A gripper's piston moves 4 mm between two flat stops that are 21 mm apart in a 44 mm bore, under air at up to 0.7 MPa from either side. Measured from its front face, it takes a rod spigot of 9.96 mm diameter, 7 mm long, with an M6 screw from behind and a 7 x 1.5 mm O-ring under the spigot's end. It also carries a brittle ferrite ring, 40 x 22 x 9 mm, whose hole may be 0.8 mm off size and which must never strike a stop. The seal is a 38 x 3 mm O-ring; the rod is guided elsewhere and carries all side load. In the middle of the rear stop is a pocket, 24 mm across and 15.5 mm deep, which clears the screw's 6 mm high head. Production is 300 a year.

Stops 21 mm apart and 4 mm of travel fix the length at 17 mm. Plain turned 6061-T6 keeps the moving mass low; it is anodised.

The rim is 43.7 mm in diameter, 0.15 mm clear all round, so only the seal touches the bore and no wear ring is needed. The seal's groove, 38.9 mm at its floor, squeezes the cord by 15%.

The magnet's smallest hole is 21.2 mm. The hub is 20.7 mm, so it never loads the ring, which is glued by its rear face. The hub stands 9.5 mm ahead of the rim against a 9 mm magnet, and so meets the front stop 0.5 mm before the ferrite could.

The rod's socket is 8.2 mm deep. That leaves 1.2 mm for the 1.5 mm O-ring, which shuts off the screw hole, and 8.8 mm of metal under the screw's head.

The part in CadQuery (millimetres):

```python
"""Piston."""

import math
import cadquery as cq

EDGE = 0.3  # broken edge
CLEARANCE = {5: 5.5, 6: 6.6}
BORE = 44
PISTON_D = 43.7  # only its seal touches the bore: the guided rod carries it
PISTON_L = 17
PISTON_HUB = (20.7, 9.5)  # 0.5 under the smallest hole of the brittle magnet, which is fired to plus or minus 0.8
PISTON_GLAND = (38.9, 4)
PISTON_SCREW = 6
GASKET_GAP = 1.2
ROD_SPIGOT = (10, 7)
PISTON_GLAND_Z = -(PISTON_HUB[1] + PISTON_L) / 2


def chamfered(corners):
    """The points of a closed half section. A corner is (diameter, z), with a third figure for its chamfer: one size, or (across, along)."""
    points = []
    for k, (d, z, *cut) in enumerate(corners):
        if not cut:
            points.append((d / 2, z))
            continue
        across, along = cut[0] if isinstance(cut[0], tuple) else cut * 2
        for d2, z2, *_ in (corners[k - 1], corners[(k + 1) % len(corners)]):
            points.append((d / 2 + math.copysign(across, d2 - d), z) if z2 == z else (d / 2, z + math.copysign(along, z2 - z)))
    return points


def half_section(corners):
    return cq.Workplane("XZ").polyline(chamfered(corners)).close()


def gland(d, z, width, to_d):
    """Half section of a groove."""
    return half_section([(d, z - width / 2), (to_d, z - width / 2), (to_d, z + width / 2), (d, z + width / 2)])


PISTON_SECTION = [
    (ROD_SPIGOT[0], 0, EDGE), (PISTON_HUB[0], 0, EDGE), (PISTON_HUB[0], -PISTON_HUB[1]), (PISTON_D, -PISTON_HUB[1], EDGE),
    (PISTON_D, -PISTON_L, EDGE), (CLEARANCE[PISTON_SCREW], -PISTON_L), (CLEARANCE[PISTON_SCREW], -ROD_SPIGOT[1] - GASKET_GAP),
    (ROD_SPIGOT[0], -ROD_SPIGOT[1] - GASKET_GAP),
]

piston = half_section(PISTON_SECTION).revolve(360, (0, 0, 0), (0, 1, 0))
piston = piston.cut(gland(PISTON_GLAND[0], PISTON_GLAND_Z, PISTON_GLAND[1], BORE).revolve(360, (0, 0, 0), (0, 1, 0)))

result = piston
```
